A servo motor's holding brake clamps this disc between two ground steel faces with 565 N, and the disc must hold the shaft against 10.2 N m when there is no power. It rides on a steel hub, 36 mm square with 5 mm corner radii, and must slide along it freely yet with little backlash. Three posts around it leave a circle of 77 mm. The steel faces belong to a fixed plate and to a 5.8 mm armature; plate and magnet are 12.0 mm apart, and 0.2 mm must remain between armature and magnet when the brake is on. It turns at 4,000 rpm when released, in air of up to 120 °C. Yearly need: 5,000.

To hold most with a given force, the rubbing band goes as far out as the posts allow. The disc is 76 mm across and rubs only from 64 mm outward. At a mean radius of 35.1 mm and a friction of 0.28, two faces hold 2 × 0.28 × 565 × 0.0351 = 11.1 N m. The pressure is 565 / 1,248 = 0.45 N/mm².

The stack leaves 12.0 − 5.8 − 0.2 = 6.0 mm for the disc. It is pressed hot from a weighed charge of friction lining bonded with bakelite, then faced on both sides, because this thickness sets the magnet's gap. The web inside the band lies 0.5 mm lower on each side, so it never touches.

The square hole is milled to 36.08 mm. That lets the disc slide and keeps its backlash on the hub to about 21 arc minutes. Chamfers of 0.5 mm help it find the hub.

The model, in CadQuery:

```python
"""Friction disc."""

import cadquery as cq

LEAD_IN = 0.5
DISC_T = 6
DISC_D, DISC_BAND_D, DISC_RELIEF = 76, 64, 0.5
HUB_AF = 36
HUB_R = 5
HUB_PLAY = 0.08


def hub(height, play=0):
    """A square bar with round corners, one of them on +X."""
    return (
        cq.Workplane("XY")
        .transformed(rotate=(0, 0, 45))
        .rect(HUB_AF + play, HUB_AF + play)
        .extrude(height)
        .edges("|Z")
        .fillet(HUB_R + play / 2)
    )


stock = 0

band, rim = DISC_BAND_D / 2, DISC_D / 2
side = [(0, DISC_RELIEF), (band - DISC_RELIEF, DISC_RELIEF), (band + stock, -stock), (rim - 0.3 - stock, -stock), (rim, 0.3)]
disc = (
    cq.Workplane("XZ")
    .polyline([*side, *((r, DISC_T - z) for r, z in reversed(side))])
    .close()
    .revolve(360, (0, 0, 0), (0, 1, 0))
    .cut(hub(DISC_T, HUB_PLAY - 2 * stock))
)

# the rims of the hub hole, inside the friction bands
inside = band - 2 * DISC_RELIEF
disc = (
    disc.faces("|Z")
    .edges(cq.selectors.BoxSelector((-inside, -inside, -1), (inside, inside, DISC_T + 1), boundingbox=True))
    .chamfer(LEAD_IN + stock)
)

result = disc
```
